- One of four legs of a spraying drone; it stands splayed 17° from the vertical and also carries the tank.
- Datum: the leg's upper end, s = 0, measured down its axis.
- Top: a metal socket with 18.15 mm bore, s = 0 to 26, with an M3 cross bolt at s = 15 running fore and aft.
- Middle: a tank clamp with 18.15 mm bore, centred on s = 188, with an M4 bolt running sideways.
- Bottom: a fitting with 18.15 mm bore that starts at s = 319 and stops the leg at s = 352. Its M3 bolt runs sideways at s = 331. The skid's axis lies at s = 363.
- Worst load: a hard landing, 780 N straight up at the skid's axis.
- Wet, with spray mist.
- 12,000 a year.

The splay turns a landing into bending. Of 780 N, 228 N acts across the leg. If the ground gives no grip, the moment at the socket's mouth is 228 N x 0.337 m = 77 N·m. An 18 x 1 mm tube has a section modulus of 215 mm³, so it sees 357 MPa, and 371 with the push along the leg. 6061 would yield at about 275 MPa. 7075-T6 holds to about 500, so I keep the thin wall and change the alloy.

The tube is sawn to 352 mm, drilled and painted. The upper 3.4 mm hole runs fore and aft, near the neutral line of this bending. The 4.5 mm tank hole has to run sideways, through the most stressed fibres. The moment there is 40 N·m, and with the push along the leg the remaining section sees about 300 MPa. That is below yield, but the hole raises it locally, so I would inspect there after a hard landing. The lower 3.4 mm hole lies close to the skid, where the lever is short.

The part in CadQuery (millimetres):

```python
"""Leg, along z, which points up it. Its upper end, s = 0, lies at z = -8, so z = -8 - s. x runs sideways, y fore and aft."""

from math import cos, radians
import cadquery as cq

ARM_Z = 395  # arm plane above the floor
LEG_SPLAY = 17
SKID_Z = 18
TUBE_WALL = 1
LEG_D = 18
M3_CLEAR = 3.4
M4_CLEAR = 4.5
WALL = 2
CLAMP_H = 17
LOWER_PLATE_T = 3
LEDGE = -CLAMP_H - LOWER_PLATE_T - WALL
LEG_LENGTH = (ARM_Z + LEDGE - SKID_Z) / cos(radians(LEG_SPLAY))
LEG_SEAT = -8
LEG_BOLT = -23
TEE_SEAT = 11.5
TEE_BOLT = 32
TANK_BOLT = -196


def cross_hole(plane, d, z):
    return cq.Workplane(plane, origin=(0, 0, z)).circle(d / 2).extrude(LEG_D, both=True)


result = (
    cq.Workplane("XY", origin=(0, 0, LEG_SEAT))
    .circle(LEG_D / 2)
    .circle(LEG_D / 2 - TUBE_WALL)
    .extrude(TEE_SEAT - LEG_LENGTH - LEG_SEAT)
    .cut(cross_hole("XZ", M3_CLEAR, LEG_BOLT))
    .cut(cross_hole("YZ", M4_CLEAR, TANK_BOLT))
    .cut(cross_hole("YZ", M3_CLEAR, TEE_BOLT - LEG_LENGTH))
)
```
